- Upper half of a swivelling wheel carrier. It bears a small mopping robot on its axle.
- Datum: the swivel axis, and the axle's height as 0.
- Two ball bearings, 10 x 15 x 4 mm, with lower faces at +13.5 and +20, in a sleeve 18.2 mm across that reaches down to +14.
- A 3 mm drive shaft turns in it from +11.3 to +21.5. Below is a 7.6 mm pinion; above, a gear with its face at +24.5 and a 5.2 mm hub down to +21.5.
- Axle 4 mm; wheels 30 x 8 mm, centred 28 mm to each side. A 21.1 mm gear sits on the axle between them. The axle's 6 mm collar, 18.75 to 19.95 mm left of the centre, runs against this piece's left bearing and so sets the gear's mesh.
- A lower half meets it at height 0 and is fixed 26 mm ahead of and behind the swivel, by 2.6 x 10 mm tapping screws whose heads bear at -3.1. Round each screw it has a socket 5.7 mm across and 1.5 mm deep for a boss of this piece.
- Room: an 80 mm well, with a roof at +19.3 round the sleeve.
- Load: 105 N down.
- Wet wheels, greased gears.
- 200,000 a year.

Shaft and axle both run in this piece, so it is moulded in acetal. It is a round hood 76 mm across, 2 mm clear of the well, with its roof at +17.8 mm.

The roof's middle is sunk to +13.1 mm, in a recess 22 mm across that takes the lower bearing and the end of its sleeve. From there a neck rises through both bearings. It is 9.7 mm thick at the top, with six straight ribs to 10.08 mm that crush as it is pressed in and take up the scatter of moulding. A small step touches only the inner ring.

The shaft's bore is 3.1 mm for a length of 3 mm, then opens to 6.2 mm for the gear's hub.

Two walls, 21.4 to 23 mm from the centre, shut the gears off from the wet wheels. Each carries a half bearing 3 mm long, bored for 4.2 mm. Four ribs lead the load from the recess to them. Two bosses with pilot holes take the lower half's screws.

The part in FreeCAD (millimetres):

```python
"""Turret: the upper half of the wheel carrier. Z = 0 is the floor, 15 mm below the axle; X points ahead."""

import math
import FreeCAD as App
import Part
from FreeCAD import Vector

THIN_WALL = 1.6
RIB, STOUT_RIB = 1.0, 1.2  # at the tip; the stout ones stand behind no show face
DRAFT = 1.0
RIB_DRAFT = 0.6
RUNNING_PLAY = 0.2  # on the diameter
GEAR_PLAY = 0.1
LEAD_IN = 0.3
BOSS_D = 5.5
PILOT_D = 2.1
PILOT_DEPTH = 9.5
CORE_D, CORE_WEB = 3, 1.5  # tall bosses are cored from their far end
WELL_D = 80
PINION_WIDTH = 4.5
SHAFT_JOURNAL_D = 3
AXLE_D = 4
LOWER_PINION_Z = 21.8
OUTPUT_GEAR_Z = 39.5
END_PLAY = 0.2
TURRET_D = WELL_D - 4
TURRET_TOP_Z = 32.8
TURRET_SCREW_X = 26
RECESS_R, RECESS_Z = 11, LOWER_PINION_Z + PINION_WIDTH + END_PLAY + THIN_WALL
ROOF_RIB_PITCH = 12
RING_BORE_D = 10
RING_WIDTH = 4
INNER_RING_D = 11.2
RING_ZS = (RECESS_Z + 0.4, OUTPUT_GEAR_Z - 0.5 - RING_WIDTH)
NECK_D, NECK_BORE_D, NECK_FLOOR_Z, NECK_TOP_Z = 9.7, 6.2, 29.5, OUTPUT_GEAR_Z - END_PLAY
CRUSH_RIBS, CRUSH_RIB_WIDTH, CRUSH_GRIP = 6, 1.4, 0.08  # on the neck, inside the bearings: they have no draft, and take up the moulding's scatter
WHEEL_D, WHEEL_WIDTH, TRACK, WHEEL_SIDE_GAP = 30, 8, 56, 1
AXLE_Z = WHEEL_D / 2
PARTITION_Y = (TRACK - WHEEL_WIDTH) / 2 - WHEEL_SIDE_GAP  # the wet side of the walls that shut the gears in
BEARING_WIDTH, BEARING_T = 8, 3
SPIGOT = 1.5

ORIGIN, Z_AXIS = Vector(0, 0, 0), Vector(0, 0, 1)


def lean(height, angle=DRAFT):
    """How far a drafted face moves over that height."""
    return height * math.tan(math.radians(angle))


def outline(*corners):
    """A half section in XZ to revolve, through corners (u, v), or (u, v, radius) where they are rounded."""
    points = [Vector(corner[0], 0, corner[1]) for corner in corners]
    bends = []
    for i, corner in enumerate(corners):
        point = points[i]
        if len(corner) == 2:
            bends.append((point, None, point))
            continue
        radius = corner[2]
        back = (points[i - 1] - point).normalize()
        ahead = (points[(i + 1) % len(points)] - point).normalize()
        half_angle = back.getAngle(ahead) / 2
        reach = radius / math.tan(half_angle)
        middle = point + (back + ahead).normalize() * (radius / math.sin(half_angle) - radius)
        bends.append((point + back * reach, middle, point + ahead * reach))
    edges = []
    for i, (start, middle, end) in enumerate(bends):
        edges.append(Part.LineSegment(bends[i - 1][2], start).toShape())
        if middle is not None:
            edges.append(Part.Arc(start, middle, end).toShape())
    return Part.Face(Part.Wire(edges))


def revolved(*corners):
    return outline(*corners).revolve(ORIGIN, Z_AXIS, 360)


def drafted_block(x, y, z, length, width, height):
    """A block centred on x, y that widens upwards from z."""
    wires = []
    for rise in (0, height):
        u = length / 2 + lean(rise, RIB_DRAFT)
        v = width / 2 + lean(rise, RIB_DRAFT)
        wires.append(Part.makePolygon([
            Vector(x - u, y - v, z + rise), Vector(x + u, y - v, z + rise),
            Vector(x + u, y + v, z + rise), Vector(x - u, y + v, z + rise),
            Vector(x - u, y - v, z + rise)]))
    return Part.makeLoft(wires, True, True)


def drafted_pins(z, diameter, places, height):
    """Round pins that widen upwards from z."""
    return [Part.makeCone(diameter / 2, diameter / 2 + lean(height, RIB_DRAFT), height, Vector(x, y, z)) for x, y in places]


def pilot_holes(z, places, depth):
    """Pilots for tapping screws, each with a lead-in; they run up from z."""
    pin = revolved((0, 0), (PILOT_D / 2 + LEAD_IN, 0), (PILOT_D / 2, LEAD_IN), (PILOT_D / 2 - lean(depth, 0.5), depth), (0, depth))
    return [pin.translated(Vector(x, y, z)) for x, y in places]


TURRET_SCREWS = [(TURRET_SCREW_X, 0), (-TURRET_SCREW_X, 0)]


def partitions(to_z):
    """The walls of a turret half that keep the wet wheels apart from the greased gears, from the axle's height to to_z, each with a half bearing."""
    height = to_z - AXLE_Z
    end_r = TURRET_D / 2 - 1
    limit = Part.makeCone(end_r, end_r + lean(height, RIB_DRAFT), height, Vector(0, 0, AXLE_Z))
    axle = Part.makeCylinder((AXLE_D + RUNNING_PLAY) / 2, TRACK, Vector(0, -TRACK / 2, AXLE_Z), Vector(0, 1, 0))
    walls = []
    for side in (-1, 1):
        wall = drafted_block(0, side * (PARTITION_Y - THIN_WALL / 2), AXLE_Z, TURRET_D, THIN_WALL, height).common(limit)
        bearing = drafted_block(0, side * (PARTITION_Y - BEARING_T / 2), AXLE_Z, BEARING_WIDTH, BEARING_T, height)
        walls.append(wall.fuse(bearing).removeSplitter().cut(axle))
    return walls


def crush_ribs(z, diameter, height):
    rib = Part.makeBox(RIB, CRUSH_RIB_WIDTH, height, Vector(diameter / 2 - RIB / 2, -CRUSH_RIB_WIDTH / 2, z))
    return [rib.rotated(ORIGIN, Z_AXIS, i * 360 / CRUSH_RIBS) for i in range(CRUSH_RIBS)]


outer_r, taper = TURRET_D / 2, lean(TURRET_TOP_Z - AXLE_Z)
ceiling_z, under_z = TURRET_TOP_Z - THIN_WALL, RECESS_Z - THIN_WALL
neck_r, rib_r, bore_r = NECK_D / 2, (RING_BORE_D + CRUSH_GRIP) / 2, (SHAFT_JOURNAL_D + GEAR_PLAY) / 2

# Straight ribs on the neck, which is pressed into both bearings up to its shoulder
grip = revolved((0, RING_ZS[0]), (rib_r, RING_ZS[0]), (rib_r, NECK_TOP_Z - LEAD_IN), (neck_r - 0.1, NECK_TOP_Z), (0, NECK_TOP_Z))
neck_ribs = [rib.common(grip) for rib in crush_ribs(RING_ZS[0], NECK_D, NECK_TOP_Z - RING_ZS[0])]

# Skirt, roof and sunk neck
turret = revolved(
    (outer_r, AXLE_Z), (outer_r - taper, TURRET_TOP_Z, 2), (RECESS_R + 0.2, TURRET_TOP_Z, 1), (RECESS_R, RECESS_Z, 0.5),
    (INNER_RING_D / 2 + LEAD_IN, RECESS_Z), (INNER_RING_D / 2, RING_ZS[0]), (neck_r + lean(NECK_TOP_Z - RING_ZS[0], RIB_DRAFT), RING_ZS[0]), (neck_r, NECK_TOP_Z),
    (NECK_BORE_D / 2 + 0.1, NECK_TOP_Z), (NECK_BORE_D / 2, NECK_FLOOR_Z, 0.5), (bore_r, NECK_FLOOR_Z), (bore_r, under_z + LEAD_IN), (bore_r + LEAD_IN, under_z),
    (RECESS_R + THIN_WALL - 0.1, under_z, 1), (RECESS_R + THIN_WALL + 0.1, ceiling_z, 0.5), (outer_r - taper - THIN_WALL, ceiling_z, 0.5), (outer_r - THIN_WALL, AXLE_Z))
turret = turret.fuse(neck_ribs).removeSplitter()
turret = turret.fuse(partitions(ceiling_z + 0.3)).removeSplitter()

# Ribs that lead the robot's weight from the neck to those walls
rib_height = ceiling_z - under_z - 0.7
recess = Part.makeCylinder(RECESS_R + THIN_WALL / 2, rib_height + 2, Vector(0, 0, under_z))
roof_ribs = [
    drafted_block(x, 0, under_z + 1, STOUT_RIB, 2 * PARTITION_Y - THIN_WALL, rib_height).cut(recess)
    for x in (-ROOF_RIB_PITCH / 2, ROOF_RIB_PITCH / 2)]
turret = turret.fuse(roof_ribs).removeSplitter()

turret = turret.fuse(drafted_pins(AXLE_Z - SPIGOT, BOSS_D, TURRET_SCREWS, ceiling_z - AXLE_Z + SPIGOT)).removeSplitter()
turret = turret.cut(pilot_holes(AXLE_Z - SPIGOT, TURRET_SCREWS, PILOT_DEPTH))
core_z = AXLE_Z - SPIGOT + PILOT_DEPTH + CORE_WEB
turret = turret.cut(drafted_pins(core_z, CORE_D, TURRET_SCREWS, TURRET_TOP_Z - core_z)).removeSplitter()

result = turret
Part.show(result)
```
